A roller track slides 250 mm out of a support arm. This part carries the track and runs inside the arm.

x is outwards from the clamp's axis, track in; z is up from the sliding pads.
- Arm: 168 mm wide inside. Pads 36 mm across at x −155, 0 and 135, y ±42; all must stay covered.
- Two fixed blocks with 20 mm wide tongues guide the part and end its travel: one 100 mm long at x 0, one 60 mm long at x −130.
- A clamp pilot, 27.8 mm across, rises 3 mm at x 0 and locks every 50 mm.
- Track: 140 mm wide, shimmed 1.5 mm each side. M8 threads at x −337.5, −112.5 and 37.5, z 54; an M12 stay at x 530, z 80.
- Axle screw heads on its sides reach down to z 82.5, and to z 79 at x 450.
- Load: 2.65 kN at x 450, track out.
- 40 a year.

The part has to be a long, open trough, so it is laser cut and folded from 8 mm S235 with a 10 mm inside radius. Track and shims set the width at 159 mm, which leaves 4.5 mm to the arm on each side.

The walls stop at z 78, just under the axle screw heads. Only at the tip do they rise, to z 124, to hold the cross stay. The inner end is at x −428. Run out, it still covers the innermost pads by 5 mm.

One slot in the floor, 20.4 mm wide from x −410 to 50, guides the part, and its ends are the stops. Six round notches, 28.4 mm across, widen it every 50 mm for the pilot.

Run out, the load bends the channel most beside the outermost pads, where slot and countersunk screw holes weaken it: 2.65 kN × 0.56 m over 19,700 mm³ is 75 N/mm², even if the track helped not at all. That is a third of yield.

The part in CadQuery (millimetres):

```python
"""Middle channel. In this program the clamp's axis stands at x = 1115, and the top of the sliding pads at z = -66."""

import cadquery as cq

OUT = (1, 0, 0)
SIDES = (-1, 1)
CLEAR = {3: 3.4, 4: 4.5, 5: 5.5, 6: 6.6, 8: 9, 10: 11, 12: 13.5, 16: 17.5}  # ISO 273
CONE = 2.24  # head of ISO 10642, in diameters
ARM_T, ARM_R = 8, 10
OUTER_Z = (-76, 12)
TRACK_W = 140
TRACK_SHIM = 1.5
MIDDLE_W, MIDDLE_X, MIDDLE_EAR_X, MIDDLE_EAR_Z = TRACK_W + 2 * (TRACK_SHIM + ARM_T), (687, 1674), 1591, 58
PAD_T = 2
FLOOR_Z = OUTER_Z[0] + ARM_T
MIDDLE_Z = FLOOR_Z + PAD_T
TIP_AT, TRACK_SCREW_Z = (1645, 14), -12
AXLE_PITCH = 75
FIRST_AXLE = -10
TRACK_SCREW_X = [FIRST_AXLE + (k + 0.5) * AXLE_PITCH for k in (10, 13, 15)]  # between the axles' screws
EXTENSION = 250
INDEX_PITCH = 50
INDEX_D = 28
KEEPER_X = 985
CLAMP_X = 1115
TEE_L = 60
TEE_SLOT = 20
NUT_L = 100
SLOT_PLAY = 0.4


def bar(width, z0, r):
    """A long bar along x, up to z = 100, with its lower edges rounded."""
    return (
        cq.Workplane("XY", origin=(-100, 0, z0))
        .box(1900, width, 100 - z0, centered=(False, True, False))
        .edges("|X and <Z")
        .fillet(r)
    )


def outline(corners, width):
    """A block through corners (x, z), or (x, z, radius) where they are rounded."""
    block = cq.Workplane("XZ").polyline([c[:2] for c in corners]).close().extrude(width, both=True)
    for x, z, *radius in corners:
        if radius:
            block = block.edges(cq.selectors.NearestToPointSelector((x, 0, z))).fillet(radius[0])
    return block


(x0, x1), top = MIDDLE_X, OUTER_Z[1]
side = [(x0, MIDDLE_Z - 1), (x1, MIDDLE_Z - 1), (x1, MIDDLE_EAR_Z, 45), (MIDDLE_EAR_X, MIDDLE_EAR_Z, 14), (MIDDLE_EAR_X, top, 10), (x0, top, 20)]
slot = (KEEPER_X - EXTENSION - TEE_L / 2, CLAMP_X + NUT_L / 2)  # its ends stop the extension

part = (
    bar(MIDDLE_W, MIDDLE_Z, ARM_R + ARM_T)
    .cut(bar(MIDDLE_W - 2 * ARM_T, MIDDLE_Z + ARM_T, ARM_R))
    .intersect(outline(side, MIDDLE_W))
)

floor = cq.Workplane("XY", origin=(0, 0, MIDDLE_Z))
part = part.cut(
    floor.center(sum(slot) / 2, 0)
    .slot2D(slot[1] - slot[0] + SLOT_PLAY, TEE_SLOT + SLOT_PLAY)
    .extrude(ARM_T)
)
part = part.cut(
    floor.pushPoints([(CLAMP_X - x, 0) for x in range(0, EXTENSION + 1, INDEX_PITCH)])
    .circle((INDEX_D + SLOT_PLAY) / 2)
    .extrude(ARM_T)
)

part = part.cut(
    cq.Workplane("XZ", origin=(0, MIDDLE_W / 2, 0))
    .moveTo(*TIP_AT)
    .circle(CLEAR[12] / 2)
    .extrude(MIDDLE_W)
)

for s in SIDES:
    wall = cq.Workplane(cq.Plane((0, s * MIDDLE_W / 2, 0), OUT, (0, s, 0)))  # its y axis points along -s * z
    part = (
        part.copyWorkplane(wall)
        .pushPoints([(x, -s * TRACK_SCREW_Z) for x in TRACK_SCREW_X])
        .cskHole(CLEAR[8], CONE * 8, 90, depth=ARM_T)
    )

result = part
```
